The rear of a robot's cast base has an opening, 464 wide and 122 high, where all cables from the control cabinet plug in; this part closes it and carries the connectors. Taking the floor under the base's centre as datum, the opening spans heights 34 to 156, and the machined face round it spans 6 to 184 and 267 to either side. Five M6 threads lie in that face: at ±250 at heights 19 and 171, and one at 0, 171. Four latched bulkhead connectors sit at -195, -130, 130 and 195, height 95. Each has a body of 34 × 84 and M4 screws at 32 × 103. A small socket plate, centred at 65, 99, has M4 screws at 48 × 92, and behind it two nuts, 27 across flats, at heights 78 and 120. Plugs are pulled by hand, among dust. 1,500 are needed a year.

Everything here mounts on one plane, so a flat sheet does it. I take 4 mm S235, laser-cut to 528 × 174. It overlaps the opening by 32 at the sides and 26 above and below, and stays inside the machined face.

The thickness comes from the threads. Twenty M4 screws go straight into the sheet, and 4 mm gives 5.7 turns at 0.7 pitch. A connector can then be unscrewed from outside, with no loose nuts behind it.

Each connector gets a window of 36 × 86, which leaves 1 mm round its body. The socket plate's window is 36 × 78. The nuts measure 31 across their corners and reach from height 62 to 136, so they pass through a window that runs from 60 to 138. Five 6.6 mm holes take the M6 screws. The M4 holes are tapped in a jig after cutting.

The part in CadQuery (millimetres):

```python
"""Connector panel, laid flat: x runs to the right as seen from outside, y is the height above the floor, and z (UP) points out of the base from its machined face."""

import cadquery as cq

CLEAR = {4: 4.5, 5: 5.5, 6: 6.6, 8: 9, 10: 11, 12: 13.5, 16: 17.5, 20: 22}


def corners(width, height, centre=(0, 0)):
    return [(centre[0] + i * width / 2, centre[1] + j * height / 2) for i, j in ((-1, -1), (1, -1), (1, 1), (-1, 1))]


PANEL_THICK, PANEL_Z = 4, 95
PANEL_SCREWS = [*corners(500, 152, (0, PANEL_Z)), (0, PANEL_Z + 76)]
PANEL_PLUGS = (-195, -130, 130, 195)
PLUG_SCREWS = corners(32, 103)  # size 16B rectangular connector

SOCKET_PLATE_AT = (65, 99)
SOCKET_PLATE_SCREWS = corners(48, 92, SOCKET_PLATE_AT)

blank = (
    cq.Workplane("XY", origin=(0, PANEL_Z, 0))
    .rect(528, 174)
    .extrude(PANEL_THICK)
    .edges("|Z")
    .fillet(5)
)

plug_windows = (
    cq.Workplane("XY")
    .pushPoints([(y, PANEL_Z) for y in PANEL_PLUGS])
    .rect(36, 86)
    .extrude(PANEL_THICK)
    .edges("|Z")
    .fillet(3)
)

socket_window = (
    cq.Workplane("XY")
    .center(*SOCKET_PLATE_AT)
    .rect(36, 78)
    .extrude(PANEL_THICK)
    .edges("|Z")
    .fillet(8)
)

result = (
    blank.cut(plug_windows)
    .cut(socket_window)
    .faces(">Z")
    .workplane(origin=(0, 0, 0))
    .pushPoints(PANEL_SCREWS)
    .hole(CLEAR[6])
    .faces(">Z")
    .workplane(origin=(0, 0, 0))
    .pushPoints([(y + u, PANEL_Z + v) for y in PANEL_PLUGS for u, v in PLUG_SCREWS] + SOCKET_PLATE_SCREWS)
    .hole(4)
)
```
